Stem packing in a globe valve has to be squeezed, and squeezed again as it wears. This part does it. Heights are from the top of the pressed packing.

- Packing box: 25 mm bore, mouth at height 10. At least 10 mm of further travel is wanted.
- Stem: 18 mm, turning and sliding through; it must not be scored.
- Two M10 bolts, 33 mm either side of the stem, front and back. They come up tilted by 16° and swing upright.
- The part is put in sideways through a yoke window 42 mm wide and 44 high.
- Each bolt pulls 1.5 kN as set. Crews tighten by feel, so 7.5 kN will happen and should not snap it.
- Damp rooms, occasional steam leaks.
- 5,000 a year; the maker casts grey and ductile iron.

The heavy-handed spanner decides the material. Ignoring the sleeve, the flange bends at its bore with 1.5 kN × 26 mm / 420 mm³ = 93 MPa. At 7.5 kN that passes 460 MPa. Grey iron would crack, while ductile iron yields and bends. The gland is sand cast in EN-GJS-500-7, turned, drilled and painted.

The sleeve is 24.8 mm across, 0.1 mm clear of the box all round. The bore is 18.5, 0.25 mm clear of the stem, so the sleeve meets the box before the bore can rub a centred stem, as long as the gland sits level. With 10 mm in the box the sleeve can tilt by 0.2 mm in 10. The top of the bore, 25 mm above the mouth, would then lean 0.6 mm off centre, so it rubs first. The flange must therefore be set level and the nuts drawn up in turn, a quarter turn at a time. That puts one bolt at most 0.38 mm ahead of the other over their 66 mm, and the top of the bore at most 0.24 mm off centre. The turned sleeve is 22 mm long. With 10 mm already in the box, 12 mm of travel is left.

The flange is 12 mm thick and 36 wide, which passes the window, and tapers to rounded ears. Their holes are 14 mm, so that an M10 bolt can tilt by 16° in them.

The part in CadQuery (millimetres):

```python
"""Gland."""

from math import sqrt
import cadquery as cq

EDGE = 1
POCKET_DRAFT = 2
STOCK = 2
SLIP = 0.2
GUIDE_D = 18.5
PACKING_D = 25
GLAND_D, GLAND_T, SLEEVE_L, SLEEVE_TURNED, EAR_R = 36, 12, 23, 22, 11.5
GLAND_PITCH = 66
EAR_HOLE = 14
GLAND_BOLTS = [(0, -GLAND_PITCH / 2), (0, GLAND_PITCH / 2)]


def turned(*points):
    """A solid of revolution about Z through (radius, z) points."""
    return cq.Workplane("XZ").polyline(points).close().revolve(360, (0, 0, 0), (0, 1, 0))


def gland_outside():
    # unit normal of the straight flank between the middle and the ear
    ny = (GLAND_D / 2 - EAR_R) / (GLAND_PITCH / 2)
    nx = sqrt(1 - ny**2)
    mid_x, mid_y = GLAND_D / 2 * nx, GLAND_D / 2 * ny
    ear_x, ear_y = EAR_R * nx, GLAND_PITCH / 2 + EAR_R * ny
    end = GLAND_PITCH / 2 + EAR_R
    flange = (
        cq.Workplane("XY", origin=(0, 0, SLEEVE_L + GLAND_T + STOCK))
        .moveTo(mid_x, mid_y)
        .lineTo(ear_x, ear_y)
        .threePointArc((0, end), (-ear_x, ear_y))
        .lineTo(-mid_x, mid_y)
        .threePointArc((-GLAND_D / 2, 0), (-mid_x, -mid_y))
        .lineTo(-ear_x, -ear_y)
        .threePointArc((0, -end), (ear_x, -ear_y))
        .lineTo(mid_x, -mid_y)
        .threePointArc((GLAND_D / 2, 0), (mid_x, mid_y))
        .close()
        .extrude(-GLAND_T - STOCK, taper=POCKET_DRAFT)
        .faces("<Z")
        .edges()
        .fillet(2)
    )
    sleeve = PACKING_D / 2 + STOCK
    return flange.union(
        turned((0, -STOCK), (sleeve - 0.5, -STOCK), (sleeve, SLEEVE_L - 1.5), (sleeve + 0.8, SLEEVE_L), (0, SLEEVE_L))
    )


sleeve = (PACKING_D - SLIP) / 2
gland = gland_outside().intersect(
    turned((0, 0), (sleeve - EDGE / 2, 0), (sleeve, EDGE / 2), (sleeve, SLEEVE_TURNED), (GLAND_PITCH, SLEEVE_TURNED),
           (GLAND_PITCH, SLEEVE_L + GLAND_T), (0, SLEEVE_L + GLAND_T))
)
gland = gland.cut(cq.Workplane("XY").circle(GUIDE_D / 2).extrude(SLEEVE_L + GLAND_T))
gland = gland.cut(cq.Workplane("XY").pushPoints(GLAND_BOLTS).circle(EAR_HOLE / 2).extrude(SLEEVE_L + GLAND_T))

result = gland
```
